- Hand knob that clamps the tilt of a laboratory machine; one on each side, 6,000 a year.
- Datum: outer face of the 22 mm washer it presses on.
- It turns an M5 x 12 hexagon screw, head 8 mm across flats and 3.5 mm high, which must not turn or pull out of it.
- The mating thread lies 4 to 9 mm below the datum; the screw should use all of it.
- Tightened by fingers to 1 N m, giving about 670 N of clamping.
- Nearest obstacle: a pivot flange, 41.5 mm from the screw's axis.
- Gloved hands; wiped with 70% ethanol; 5 to 40 °C.

The knob must pass 1 N m from gloved fingers to a small hexagon and survive ethanol. Phenolic is hard, does not creep much under clamping, and resists the wipe. It is moulded round the screw's head, so the hexagon carries the torque and material on both sides of the head keeps it in.

The head's underside sits 3 mm inside the knob. This leaves 9 mm of screw showing, just enough to fill the mating thread.

Three rounded lobes reach 13 mm from the axis, with flats at 9.5 mm between them. Gripped across lobe and flat, 1 N m takes about 45 N a side. A 17 mm hub, 5 mm high, presses on the washer and holds the lobes clear for fingertips. The lobes are 7 mm high, with 2° of draft and a 1.2 mm rounded top edge. The top is closed, so no dirt collects over the screw.

The part in CadQuery (millimetres):

```python
"""Lock knob."""

import math

import cadquery as cq

STUD_D = 5
LOCK_HUB_D = 17
LOCK_HUB_H = 5
LOCK_HEAD_H = 7
LOCK_SINK = 3


def make_hex_bolt(d, length, flats, height):
    head = cq.Workplane("XY").polygon(6, flats / math.cos(math.pi / 6)).extrude(height)
    shank = cq.Workplane("XY").circle(d / 2).extrude(-length)
    return head.union(shank)


def make_lock_stud():
    return make_hex_bolt(STUD_D, 12, 8, 3.5)


hub = (
    cq.Workplane("XZ")
    .polyline([
        (0, 0),
        (LOCK_HUB_D / 2 - 0.2, 0),
        (LOCK_HUB_D / 2, LOCK_HUB_H),
        (0, LOCK_HUB_H),
    ])
    .close()
    .revolve(360, (0, 0, 0), (0, 1, 0))
)

lobes = cq.Sketch().regularPolygon(2 * 9.5, 3, angle=-90).vertices().fillet(6)
head = (
    cq.Workplane("XY", origin=(0, 0, LOCK_HUB_H))
    .placeSketch(lobes)
    .extrude(LOCK_HEAD_H, taper=2)
)

knob = (
    hub.union(head)
    .faces(">Z")
    .edges()
    .fillet(1.2)
    .cut(make_lock_stud().translate((0, 0, LOCK_SINK)))
)

result = knob
```
